A tool spindle hangs in a double-row ball bearing and is held by a slotted lock nut on top. The nut is wider than the bearing's inner ring and would rub on the outer one, so something has to go between nut and bearing. A hook spanner must still reach the nut.

Take the bearing's top face as zero. The plate round it ends at 2 mm, with a 35 mm hole. The shaft is 17 mm and the nut 28 mm across. The bearing's inner ring is 24.4 mm outside, and only that ring may be touched.

The piece turns with the spindle. It passes on the nut's clamping force and the tool's 180 N. It sits over packed goods, so no rust. 200 a year.

A plain ring does this. It is 2.5 mm long, which puts the nut's underside 0.5 mm above the plate, where a hook spanner reaches the slots.

The outside is 22 mm, so the ring stays on the inner race with 1.2 mm to spare. The bore is 17.1 mm and slides over the shaft. That leaves π / 4 × (22² - 17.1²) = 150 mm² under the nut, and the tool's 180 N adds only 1.2 MPa to the clamping pressure.

It is turned from 303 stainless bar, which cuts well and resists rust indoors. The ring is bored and turned in one go, parted off and faced to length, because parallel faces keep the nut from bending the shaft.

The model, in build123d:

```python
"""Spindle spacer. Between the inner ring and the nut."""

from build123d import *

SPINDLE_BEARING = (17, 40, 17.5)
SPACER_L = 2.5
SPINDLE_COLLAR = 22
UP = (Align.CENTER, Align.CENTER, Align.MIN)
SPACER_BORE = SPINDLE_BEARING[0] + 0.1
inside = SPACER_BORE
outside = SPINDLE_COLLAR
length = SPACER_L
edge = 0

with BuildPart() as ring:
    Cylinder(outside / 2, length, align=UP)
    if edge:
        chamfer(ring.edges().filter_by(GeomType.CIRCLE), edge)
    Cylinder(inside / 2, length, align=UP, mode=Mode.SUBTRACT)

result = ring.part
```
